- A feed robot's front castor hangs on a pivoted frame. Two of these, side by side, join the castor's seat to the frame's cross tube. 200 a year.
- Datum: the frame's pivot axis; forward and up are positive.
- Cross tube: 100 x 100 x 8 mm, its corners rounded to 16 mm, its middle at (-90, -40).
- Castor seat: a 20 mm plate, 150 mm wide between the two parts, from 360 to 652 forward, its underside 90 mm up. The swivel axis is at 560 forward. The castor's plate reaches 88 mm either side of that axis, and its tyre turns 40 mm below the seat.
- Deck: flat underside 215 mm up. The frame swings 6 degrees each way, and these parts must stop it against the deck at the upper end.
- At 105 to 115 forward they pass through a web's opening, which is 105 mm high above the datum.
- Load: 10 kN on the castor, up to 65 mm from its swivel axis in any direction, as the castor turns.

Each part is a bracket in bending, deepest near the tube. I cut it from 15 mm S355 plate. At the tube's front face it is 136 mm deep, and 5 kN x 665 mm = 3.3 kNm gives 72 MPa with the load straight ahead. With the castor turned sideways, the load stands 65 mm off the middle, and the nearer part takes 10 kN x (82.5 + 65) / 165 = 8.94 kN. Then 8.94 kN x 600 mm = 5.36 kNm gives 116 MPa, a third of the steel's yield strength.

The rear end is a fork that slides onto the tube from ahead, with 0.6 mm of play above and below and jaws 17.4 mm high. The welds then run along the tube's top and bottom, where the bending force is, and not just down its front face. A structural tube of this size may be 0.8 mm over, and a slot only 0.4 mm over wouldn't go onto every tube, so the slot is 101.2 mm high. On a tube 0.8 mm under, the centred fork leaves gaps of 1 mm, which the welds can bridge.

From there the plate climbs forward to clear the castor, and its lower edge runs level with the seat's underside. Where it passes the web, its top is about 75 mm above the pivot, and about 90 with the frame swung up, so it stays inside the opening.

The last 60 mm of the top edge slopes by 6 degrees. At the end of the swing it lies flat on the deck, where a plain corner would dent it.

The part in CadQuery (millimetres):

```python
"""Rocker rib. Reaches from the beam over the front castor's swivel; its nose meets the deck at the end of the swing.
x runs forward from the drive wheels' axle and y up from the floor, so the pivot axis lies at (240, 200)."""

import math
import cadquery as cq

DECK_Z = (415, 425)
ROCKER_SWING = 6
HORN_HALF = 30
BEAM_W, BEAM_WALL, BEAM_AT = 100, 8, (150, 160)  # the square tube between the sides, and its x and z
RIB_T, RIB_WRAP, RIB_PLAY = 15, 18, 0.6  # each is forked, and slides onto the tube from ahead, even onto one that is 0.8 over
CASTOR_SEAT_X = (600, 892)
PIVOT_X = 240
PIVOT_Z = 200
CASTOR_X = 800
CASTOR_H = 290
CASTOR_PLATE = (175, 140, 10)


def cos(a):
    return math.cos(math.radians(a))


def sin(a):
    return math.sin(math.radians(a))


def stop_corner(x):
    """A corner of the rocker that lies on the deck's underside at the end of its swing."""
    return x, PIVOT_Z + (DECK_Z[0] - PIVOT_Z - abs(x - PIVOT_X) * sin(ROCKER_SWING)) / cos(ROCKER_SWING)


(x, z), half, (seat_x, nose) = BEAM_AT, BEAM_W / 2, CASTOR_SEAT_X
heel, landing = x - half + 2 * BEAM_WALL, stop_corner(nose - 2 * HORN_HALF)
corners = [
    (heel, z - half - RIB_WRAP),
    (x + BEAM_W, z - half - RIB_WRAP, 60),
    (CASTOR_X - CASTOR_PLATE[0] / 2 - 20, CASTOR_H, 60),
    (nose, CASTOR_H),
    stop_corner(nose),
    landing,
    (seat_x, landing[1], 200),
    (x + half, z + half + RIB_WRAP, 60),
    (heel, z + half + RIB_WRAP),
]  # a corner (x, y, r) is rounded

rib = cq.Workplane("XY").polyline([c[:2] for c in corners]).close().extrude(RIB_T)
for corner in corners:
    if len(corner) == 3:
        rib = rib.edges(cq.selectors.NearestToPointSelector((corner[0], corner[1], RIB_T / 2))).fillet(corner[2])

slot = (
    cq.Workplane("XY", origin=(x - half, z, 0))
    .box(2 * BEAM_W, BEAM_W + 2 * RIB_PLAY, 4 * RIB_T)
    .edges("|Z")
    .fillet(2 * BEAM_WALL)
)

result = rib.cut(slot)
```
